In front of each rubber seal of a ball bearing, a disc turns with the inner ring to throw off water and dirt before they reach the lip. It must hold on a ground 34 mm diameter without any fastener, at up to 1,500 rpm. Measured from the plane of the balls, the seal's face is at 7.4 mm, the outer ring's mouth is 46.4 mm across and ends at 8.5 mm, and screw holes begin in the inner ring at 10.8 mm. Play in the bearing moves the disc up to 0.15 mm along the shaft. The surroundings are hosed daily. Volume is 100,000 a year.

The disc is 45.4 mm across, which leaves a 0.5 mm gap in the mouth of the outer ring. It sits flush with that ring's end, 0.7 mm from the seal, so the bearing's play cannot make them touch.

It is blanked from 0.4 mm DC01, and its hole is drawn into a collar, then restruck to 33.91 mm, within 0.035 mm each way. The collar is 0.09 mm tight, a stretch of 0.27 percent. That is past the yield of this soft steel, so the collar gives a little and grips over the whole range of sizes. A flinger taken off should be replaced.

The collar points outward and is 2.4 mm high over all, ending 0.3 mm before the screw holes. Zinc plating protects it from the water.

The part in OpenSCAD (millimetres):

```openscad
// Flinger. z = 0 is the disc's face toward the seal, 8.1 mm from the plane of the balls; +z points outward.

$fn = 180;

INNER_D = 34;
FLINGER_D = 45.4;
FLINGER_T = 0.4;
FLINGER_H = 2.4;
FLINGER_BEND = 0.8;
FLINGER_GRIP = 0.09;  // the collar stretches onto the ring, under a sleeve that stops on the ring's end

bore = (INNER_D - FLINGER_GRIP) / 2;

// points of an arc about the centre of the bend
function bend(r, from, to, steps = 24) = [
    for (i = [0 : steps])
        let (a = from + (to - from) * i / steps)
        [bore + FLINGER_T + FLINGER_BEND + r * cos(a),
         FLINGER_T + FLINGER_BEND + r * sin(a)]
];

rotate_extrude()
    polygon(concat(
        bend(FLINGER_BEND + FLINGER_T, 180, 270),
        [[FLINGER_D / 2, 0], [FLINGER_D / 2, FLINGER_T]],
        bend(FLINGER_BEND, 270, 180),
        [[bore + FLINGER_T, FLINGER_H], [bore, FLINGER_H]]
    ));
```
